Once pulled out of its sweeper, a litter hopper rolls away on two fixed rear wheels. Each wheel has a steel channel on its inner side; this part supports the outer end of the axle. The datum is the wheel's centre.
- Wheel: 95 mm in diameter, 34 mm wide, hub just under 36.5 mm.
- Axle: a shoulder screw, 10 mm in diameter and 40 mm long, put in from outside. Its shoulder seats on the channel's web, whose face is 18.25 mm inward.
- The channel is 64 mm wide, of 3.4 mm sheet, and ends 52.8 mm up. This part stands on that end and is welded to it.
- Tipped back, the full hopper puts 390 N on each wheel. Bumps double that.
- It must stay clear of the floor and of kerb edges.
- Wet yards, rough handling; 600 a year.

The channel already holds the inner end of the axle, so a full fork would double that wall. An L is enough: a top that lies on the channel and one cheek outside the wheel. It is cut from 3.42 mm S235 and bent once.

The top passes 5.3 mm above the tyre. The cheek's inner face is 18.25 mm from the middle, so the hub runs with a little play. The 10.2 mm hole takes the screw's shoulder, and the screw's head sits just outside the cheek.

With bumps the cheek takes half of 780 N, 40 mm out from the channel's web. On a top 64 mm wide that gives 15,600 Nmm / 125 mm³ = 125 MPa, about half of yield.

The cheek narrows downward and ends 16 mm below the axle, which leaves 31 mm to the floor.

CAD program (FreeCAD, mm):

```python
"""Hopper wheel fork. About the wheel's centre; the axle runs along x."""

import FreeCAD as App
import Part
from FreeCAD import Vector

T_SHEET = 3.42
CASTOR_D = 95
CASTOR_GAP = 36.5
CASTOR_FORK_W = 64


def prism(corners, way):
    """The prism of a flat outline, extruded by a vector."""
    return Part.Face(Part.makePolygon([*corners, corners[0]])).extrude(way)


def rounded(solid, r, middles):
    """The solid with a fillet on each edge that has its middle at one of the points."""
    edges = [e for e in solid.Edges if any(e.CenterOfMass.distanceToPoint(m) < 1e-4 for m in middles)]
    return solid.makeFillet(r, edges)


x, top = CASTOR_GAP / 2 + T_SHEET / 2, CASTOR_D / 2 + 7
r = round(1.25 * T_SHEET)  # the inside radius of the bend
x_in, x_out = x - T_SHEET / 2, x + T_SHEET / 2
z_in, z_out = top - T_SHEET / 2, top + T_SHEET / 2
w = CASTOR_FORK_W / 2

# the bent sheet
fork = prism(
    [
        Vector(-x_out, -w, z_out),
        Vector(x_out, -w, z_out),
        Vector(x_out, -w, -16),
        Vector(x_in, -w, -16),
        Vector(x_in, -w, z_in),
        Vector(-x_out, -w, z_in),
    ],
    Vector(0, CASTOR_FORK_W, 0),
)
fork = rounded(fork, r, [Vector(x_in, 0, z_in)])
fork = rounded(fork, r + T_SHEET, [Vector(x_out, 0, z_out)])

# its outline from the side
side = prism(
    [
        Vector(-50, 14, -16),
        Vector(-50, w, 30),
        Vector(-50, w, top + 5),
        Vector(-50, -w, top + 5),
        Vector(-50, -w, 30),
        Vector(-50, -14, -16),
    ],
    Vector(100, 0, 0),
)
side = rounded(side, 8, [Vector(0, 14, -16), Vector(0, -14, -16)])
fork = fork.common(side)

# the axle hole
fork = fork.cut(Part.makeCylinder(5.1, CASTOR_GAP + 20, Vector(0, 0, 0), Vector(1, 0, 0)))

result = fork.removeSplitter()
Part.show(result)
```
